- The tail of a two-wheeled combat robot rests and slides on this piece.
- Floor: flat steel with debris. Sliding speed is up to 3.3 m/s in a straight line and 5 m/s sideways in a spin, with about 130 N on the skid as the robot speeds up. An opponent climbing the tail adds about 1.2 kN.
- Datum: the base's underside, on a line across the robot with three M6 nuts in the base, at the middle and 70 mm either side.
- At that line the floor is 8.5 mm below the base. The base is tilted 3.7 degrees nose up, so the gap narrows toward the tail.
- Room: air slots start 46 mm ahead of the line, the base ends 79 mm behind it, and other screw heads begin 102 mm either side. The lip of the plastic wedge plate is 93 mm behind the line and 2.5 mm off the floor.
- It must slide forwards and backwards, and no steel may touch the floor until the skid is worn.
- One a year, plus any spares the team wants.

A plain strip of acetal slides well on steel and is cheap to replace. It is sawn to 180 x 36 mm, which stays clear of the slots and the neighbouring screw heads.

The base is tilted but the floor is not, so the sole is planed to a 3.7 degree taper. It is about 9.4 mm thick at the front of the flat and 7.5 mm at the back. The whole flat then touches: even 1.3 kN over roughly 30 x 180 mm, less the 18 mm mouths of three countersinks, is about 0.28 MPa, so the load is no concern and wear decides the design.

Both long edges rise 3 mm over the last 3 mm. This nose lets the skid ride over floor joints and debris forwards and backwards. The ends are square, so debris met in a spin is to be tested.

Three M6 screws go in from below. Their countersinks are deep enough to leave the middle of each head 2.5 mm above the floor. The heads are tilted with the base, so their rear edges are only 2.1 mm up, which is the wear allowance before steel touches steel. The wedge's lip is farther from the axle and sinks 1.25 times as fast as the skid wears, so it too reaches the floor after about 2 mm. The skid must be changed before 2 mm has worn off.

The model, in CadQuery:

```python
"""Skid."""

from math import cos, radians, sin
import cadquery as cq

TYRE_R = 130
PITCH = 3.7  # the nose is up while the tail rests on its skid, with the wedge's lip 2.5 off the floor
PITCH_SIN, PITCH_COS = sin(radians(PITCH)), cos(radians(PITCH))
WALL_LOW = -93
BASE_T = 5
BASE_LOW = WALL_LOW - BASE_T
SKID_FRONT, SKID_BACK, SKID_L, SKID_NOSE, SKID_WEAR, SKID_SCREW_Y = -350, -386, 180, 3, 2.5, (-70, 0, 70)  # SKID_WEAR: from the floor to the middle of the screw heads
SKID_X = (SKID_FRONT + SKID_BACK) / 2
CLEARANCE = {3: 3.4, 4: 4.5, 5: 5.5, 6: 6.6, 8: 9, 10: 11}
SINK = 2.24


def floor_z(x, above=0):
    """The z at which a point of the body lies so far above the floor."""
    return (above - TYRE_R - x * PITCH_SIN) / PITCH_COS


SKID_TOP = BASE_LOW - floor_z(SKID_X, SKID_WEAR)  # from the screw heads up to the base


def skid_section():
    """(x, z) from the middle of its top: the sole lies flat on the floor, with a nose each way."""
    sole = [(SKID_BACK, SKID_NOSE), (SKID_BACK + SKID_NOSE, 0), (SKID_FRONT - SKID_NOSE, 0), (SKID_FRONT, SKID_NOSE)]
    return [(SKID_FRONT - SKID_X, 0), (SKID_BACK - SKID_X, 0)] + [(x - SKID_X, floor_z(x, above) - BASE_LOW) for x, above in sole]


deep = SKID_WEAR + 1
screw_side = cq.Plane(origin=(0, 0, -SKID_TOP - deep), xDir=(1, 0, 0), normal=(0, 0, -1))

skid = (
    cq.Workplane("XZ")
    .polyline(skid_section())
    .close()
    .extrude(SKID_L / 2, both=True)
    .copyWorkplane(cq.Workplane(screw_side))
    .pushPoints([(0, y) for y in SKID_SCREW_Y])
    .cskHole(CLEARANCE[6], SINK * 6 + 2 * deep, 90)
)

result = skid
```
